- Holds one end of a mower's fuel tank to an upright wall.
- Datum: midway between two M6 studs in the wall, one above the other, 70 mm apart.
- The tank is 120 mm high, with its mid-height level with the datum. Its shell ends 25 mm inward from the studs, and its flat back faces the wall.
- Flange nuts of 14.2 mm must go on from the front.
- The full tank weighs about 9 kg. Allow for shaking at 5 g, shared by two ears.
- Both stud pairs must enter together, in spite of welding errors.
- Outdoor use, fuel splashes. 1,200 a year.

Shaking the tank away from the wall bends the ear between studs and tank. Each ear takes 9 × 9.81 × 5 / 2 = 221 N over 25 mm, or 5.5 N m. A plate 100 mm high and 3 mm thick sees 37 MPa from that, so flat S235 without any fold will do.

It is 70 mm wide. That puts 32 mm behind the tank, enough for welds along its edges, and 13 mm beyond the studs. At 100 mm high, it stays within the tank's 120, so there is a ledge to weld on above and below.

The holes are 7 mm for M6 studs. The extra play takes up the distance error between the two ears once they are welded on. Laser-cutting gives holes and 8 mm corner radii in one pass.

CAD program (build123d, mm):

```python
"""Tank ear."""

from build123d import *

CLEAR = {3: 3.2, 4: 4.5, 5: 5.5, 6: 6.6, 8: 9, 10: 11, 12: 13.5}
TANK_EAR_T = 3
TANK_EAR = (70, 100)
TANK_STUD_PITCH = 70

with BuildPart() as ear:
    with BuildSketch():
        with Locations((13, 0)):
            RectangleRounded(*TANK_EAR, 8, align=(Align.MAX, Align.CENTER))
        with GridLocations(0, TANK_STUD_PITCH, 1, 2):
            Circle(CLEAR[6] / 2 + 0.2, mode=Mode.SUBTRACT)
    extrude(amount=TANK_EAR_T)

result = ear.part
```
